In a friction hinge, a spring outside a steel cheek must press on a friction plate inside it. Design the piece that carries the force through. We build 100 hinges a year.

Measure outward from the friction plate's outer face. The cheek, of painted mild steel, lies from 1.5 to 6.5 and has a reamed 24 mm hole. A 12 mm shoulder screw runs through the middle. A disc spring, 25 across with a 12.2 hole, bears on the outer end. The force is 2,800 N.

As the friction linings wear, the piece has to follow them inward by at least 2 without the spring touching the cheek. It must not jam or rust in its hole; the hinge stands in spray and is washed down.

The force has to pass through a round hole and round a screw, so the piece is a plain ring, turned from 304 bar and passivated.

Its outside is 23.94, which leaves 0.06 in the cheek's hole: enough to slide, too little to tilt far over the 5 mm of guidance. The bore is reamed to 12 for the shoulder screw.

Stainless steel keeps the ring from rusting, but not the cheek's hole. Rust or paint in the hole would fill the gap of 0.03 a side and jam the ring. So the cheek's designer is asked to have the 24 mm hole masked for painting or reamed after it, and hole and ring are coated with water-resistant grease at assembly and again at each service. Keep the grease off the linings, which would lose their grip.

Length comes from the wear. The cheek ends at 6.5, and a 9 mm sleeve stands 2.5 beyond it. The spring is wider than the hole, so this is the travel before it could meet the cheek.

Both ends have 0.4 chamfers on the outside, which ease it into the hole, and about 300 mm² of flat face. At 2,800 N that is under 10 MPa on the friction plate. The second face is cut in another set-up, since both ends carry the load.

In the bore, 0.4 would be too much. The spring's outer rim overhangs the ring, so it bears on the rim of its 12.2 hole, but a 0.4 chamfer would open the bore to 12.8 and leave that rim 0.3 short of the flat face. So both ends of the bore have a break of 0.1 at most, which opens it to 12.2 and lets the flat face reach the rim.

CAD program (CadQuery, mm):

```python
"""Thrust sleeve. It slides in the cheek, and passes the disc spring's force to the friction plate."""

import cadquery as cq

SPACER_EDGE = 0.4
BORE_EDGE = 0.1  # at most: the disc spring bears on the rim of its 12.2 hole
PIVOT_D = 12
THRUST_D, THRUST_L = 24, 9


def turned(corners):
    """A body of revolution about z, from its corners (radius, z)."""
    return cq.Workplane("XZ").polyline(corners).close().revolve(360, (0, 0), (0, 1))


def ring_profile(d, bore, length, edge=SPACER_EDGE, bore_edge=SPACER_EDGE):
    r, b = d / 2, bore / 2
    return [(r - edge, 0), (r, edge), (r, length - edge), (r - edge, length), (b + bore_edge, length), (b, length - bore_edge), (b, bore_edge), (b + bore_edge, 0)]


# Greased at assembly; the cheek's hole is kept free of paint
THRUST_SLEEVE = ring_profile(THRUST_D - 0.06, PIVOT_D, THRUST_L, bore_edge=BORE_EDGE)

result = turned(THRUST_SLEEVE)
```
